Between neighbouring contact fingers of our breaker there is a gap that must be filled. The fingers are 5 mm thick and stand at a pitch of 7.5, eight to a pole, all on one 8 mm pin. That makes seven gaps a pole, three poles and 84,000 pieces a year.

Measured from the pin's axis, the flat back of the moulded carrier lies 10 mm in front. The fingers reach 10 mm behind, and the carrier's fins begin 15 above. Each finger rocks by 9° on the pin and must stay free to do so.

In an 80 kA fault the fingers' currents draw them together with an estimated 2.2 kN. At the same time they push the pin forward, toward the carrier, with about 12 kN over the whole pole. The pin is held only at its ends, in two cheeks of the carrier 58 mm apart, unless these pieces support it. All fingers and spacers stand between these cheeks. A finger carries up to 105 A at 50 Hz, and arcs burn nearby.

If the gaps are filled, fingers and spacers form a solid stack, and the fingers cannot bend toward each other in a fault. The thickness is therefore 7.5 − 5 = 2.5 mm. Eight fingers and seven spacers add up to 57.5 mm, and the 0.5 mm that is left between the cheeks lets the fingers rock. Even if a finger covers only half of the spacer's face, the pressure is 2,200/305 = 7 MPa.

The plate also props the pin. Its hole lies 10 mm from the front edge, which stands on the carrier's back, so the pin's load goes straight into the carrier in every gap instead of bending the pin over 58 mm. The plate is 37 high and reaches 28 mm below the pin, to keep the fingers apart there too. With the corners rounded to 2.5, seven edges of 32 mm carry 12,000/(7 x 32 x 2.5) = 21 MPa on average. But the pin lies 9.5 mm above the middle of these edges, so only their upper 3 x 6.5 = 19.5 mm press on the carrier, and at the top the pressure reaches 2 x 12,000/(7 x 19.5 x 2.5) = 70 MPa. The carrier's polyester moulding compound (BMC) bears over 100 MPa in compression.

It is 18 deep and ends 8 mm behind the pin, 2 mm short of the fingers' edges there. At the top it stays 6 mm below the fins.

Austenitic stainless steel, here 304, is practically non-magnetic, so the alternating current hardly heats it. It is blanked from strip and deburred, so that no burrs use up the stack's play, and the hole is reamed to fit the pin.

The part in CadQuery (millimetres):

```python
"""Finger spacer. Fills the gap between two fingers; it stands on the carrier's back and bears their pin.

Drawn flat in the breaker's coordinates: x points to the rear, y up, and the pin's axis is at FINGER_PIN, not at the origin.
"""

import cadquery as cq


def row(count, pitch, middle=0):
    return [middle + (k - (count - 1) / 2) * pitch for k in range(count)]


FINGER_PIN = (166, 178)
CARRIER_Y = (135, 156)
FINGERS = row(8, 7.5)
FINGER_T = 5
FINGER_PITCH = FINGERS[1] - FINGERS[0]
STACK_Z = (150, 187)
STACK_Y = 174
PIN_D = 8

spacer = (
    cq.Workplane("XY")
    .moveTo((CARRIER_Y[1] + STACK_Y) / 2, sum(STACK_Z) / 2)
    .rect(STACK_Y - CARRIER_Y[1], STACK_Z[1] - STACK_Z[0])
    .extrude(FINGER_PITCH - FINGER_T)
    .edges("|Z")
    .fillet(2.5)
)
spacer = spacer.cut(
    cq.Workplane("XY")
    .moveTo(*FINGER_PIN)
    .circle(PIN_D / 2)
    .extrude(FINGER_PITCH - FINGER_T)
)

result = spacer
```
